Two small servo motors in a robot's upper arm drive toothed belts. Each motor hangs in a box behind a milled face, and this part holds it there and lets the fitter tension the belt.

Datum: the motor's axis; x is the direction of tensioning.

- Motor: flange 60 mm square and 6 mm thick, pilot 50 mm and 3 mm long, four holes for M4 × 10 screws on a 70 mm circle, put in from behind.
- Face: four M4 threads at x ±38, y ±25 mm, round a window of 65 × 62 mm for the motor.
- The recess round the face reaches from x −56.6 to +47 mm, and 32.5 mm either way in y.
- Adjustment: ±1.5 mm.
- An opening 38 mm high runs on from the window to x −57 mm at one motor, and at the other to x −58 mm, where another plate takes over; close it to within 5 mm.
- Belt pull up to 150 N.
- 4,000 a year.

The motor must pass the window and then be carried by the face round it, so a flat plate bridges the two. It is laser-cut from S235, tapped and zinc-plated.

Thickness is 4 mm. That swallows the 3 mm pilot, and the motor's M4 × 10 screws, after 6 mm of flange, end flush in the four tapped holes. The pilot hole is 50.3 mm.

Four slots, 4.5 mm wide and with 3 mm of travel, give the ±1.5 mm. Clamped at 2 kN each, the four screws hold 4 × 2,000 × 0.15 = 1,200 N by friction, eight times the belt's pull.

The outline runs from x −55 to +45 mm and is 62 mm wide, so it stays inside the recess at both ends of the travel. The longer side covers the extra opening and leaves at most 4.5 mm of it free.

The part in CadQuery (millimetres):

```python
"""Motor plate."""

import cadquery as cq

CLEAR = {3: 3.4, 4: 4.5, 5: 5.5, 6: 6.6, 8: 9, 10: 11}

MOTOR_PILOT, MOTOR_CIRCLE, MOTOR_SCREW = 50, 70, 4
PLATE_THICK, PLATE_SLOTS = 4, [(x, z) for x in (-38, 38) for z in (-25, 25)]

result = (
    cq.Workplane("XY")
    .moveTo(-5, 0)
    .rect(100, 62)
    .extrude(PLATE_THICK)
    .edges("|Z")
    .fillet(5)
    .faces(">Z")
    .workplane(origin=(0, 0, PLATE_THICK))
    .hole(MOTOR_PILOT + 0.3)
    .pushPoints(PLATE_SLOTS)
    .slot2D(3 + CLEAR[4], CLEAR[4])
    .cutThruAll()
    .polarArray(MOTOR_CIRCLE / 2, 45, 360, 4)
    .hole(MOTOR_SCREW)
)
```
